A 48 mm road wheel for a tracked robot is made in two halves. Yours is the outer one. Heights are along the axle, from the wheel's inner face; the wheel may end at 38.

- The inner half's hub is 13 across and ends at 19. It has a socket there, 4.3 deep, into which your half presses. The socket is 10.2 in diameter at its floor and opens toward the mouth at 0.55°.
- A 4 x 9 x 4 ball bearing sits in your half from 25.5 to 29.5, put in from outside. The axle screw's head, 7 across, holds it by its inner ring.
- A 7 mm spacer on the axle runs inward from the bearing and must turn freely in the hub.
- The track's guide horns pass between the wheel's rims, reach 5 inside the 48 diameter and end at 30.3. Your rim carries the track beyond them.

Worst load is 26 N on the rim. Dry floors with dust. Each robot has ten wheels, so 20,000 a year.

At 20,000 a year a mould pays for itself, and this half has no undercut, so two plates parted at the web are enough. ABS is stiff enough for 26 N and moulds to a good press fit.

The web is a plain 2 mm disc at the outside, from 34 to 36. The rim runs from 31 to 36, which leaves 0.7 mm beside the guide horns. Because the rim is so narrow it overhangs the web by only 3 mm, and I leave out ribs.

The hub is 13 across. Its spigot is 10.3, or 0.1 over the socket, and 4 long with a lead-in. The bearing's seat starts at 8.9 and opens outward at 0.55°, so it centres the bearing lightly; the axle screw does the holding. The shoulder lies 0.3 short of the bearing, so the spacer, and not the plastic, sets its place. A 7.8 bore clears the spacer. The spigot has the same slight draft as the seat, most other walls have 1°, and the roots at the web have 0.6 radii.

The part in FreeCAD (millimetres):

```python
"""Wheel outer half."""

from math import hypot, radians, tan

import FreeCAD as App
import Part
from FreeCAD import Vector

LEAD_IN = 0.4
DRAFT, SEAT_DRAFT, ROOT_R = 1, 0.55, 0.6
WHEEL_R = 24
WHEEL_W = 36
NARROW_RIM = 5
WALL = 2
WEB_Z = 4.5
HUB_D, HUB_BORE, HUB_JOINT, SPIGOT_D, SPIGOT_L, SPIGOT_PRESS = 13, 7.8, 19, 10.2, 4, 0.1
WHEEL_BEARING = (4, 9, 4)  # 684ZZ, shielded; the open 684 is only 2.5 wide
BEARING_PRESS, BEARING_FLOAT = 0.1, 0.3  # the fits only centre: the axle screw holds bearings and halves captive
SPACER_L = 15


def lean(height, draft=DRAFT):
    """How far a drafted wall leans over that height."""
    return height * tan(radians(draft))


def round_roots(solid, *places):
    """Rounds the corners of a moulding's section that lie nearest these places."""
    circles = [e for e in solid.Edges if isinstance(e.Curve, Part.Circle)]
    roots = [min(circles, key=lambda e: hypot(e.Curve.Radius - x, e.Curve.Center.z - z)) for x, z in places]
    return solid.makeFillet(ROOT_R, roots)


SEAT_D = WHEEL_BEARING[1] - BEARING_PRESS
BEARING_ZS = (WEB_Z + WALL, WEB_Z + WALL + WHEEL_BEARING[2] + SPACER_L)
OUTER_SHOULDER = BEARING_ZS[1] - BEARING_FLOAT

hub, seat, shoulder, web = HUB_D / 2, SEAT_D / 2, OUTER_SHOULDER, WHEEL_W - WALL
spigot, tip, rim, rim_in = (SPIGOT_D + SPIGOT_PRESS) / 2, HUB_JOINT - SPIGOT_L, WHEEL_W - NARROW_RIM, WHEEL_R - WALL

points = [
    (HUB_BORE / 2 + lean(shoulder - tip), tip),
    (spigot - LEAD_IN / 2, tip),
    (spigot, tip + LEAD_IN),
    (spigot + lean(SPIGOT_L, SEAT_DRAFT), HUB_JOINT),
    (hub, HUB_JOINT),
    (hub + lean(web - HUB_JOINT), web),
    (rim_in, web),
    (rim_in + lean(web - rim), rim),
    (WHEEL_R - lean(web - rim), rim),
    (WHEEL_R, web),
    (WHEEL_R, WHEEL_W - LEAD_IN),
    (WHEEL_R - LEAD_IN, WHEEL_W),
    (seat + LEAD_IN, WHEEL_W),
    (seat + lean(WHEEL_BEARING[2] + BEARING_FLOAT, SEAT_DRAFT), BEARING_ZS[1] + WHEEL_BEARING[2]),
    (seat, shoulder),
    (HUB_BORE / 2, shoulder),
]
section = Part.Face(Part.makePolygon([Vector(x, 0, z) for x, z in points + points[:1]]))
half = section.revolve(Vector(0, 0, 0), Vector(0, 0, 1), 360)
half = round_roots(half, (hub, web), (rim_in, web))

result = half
Part.show(result)
```
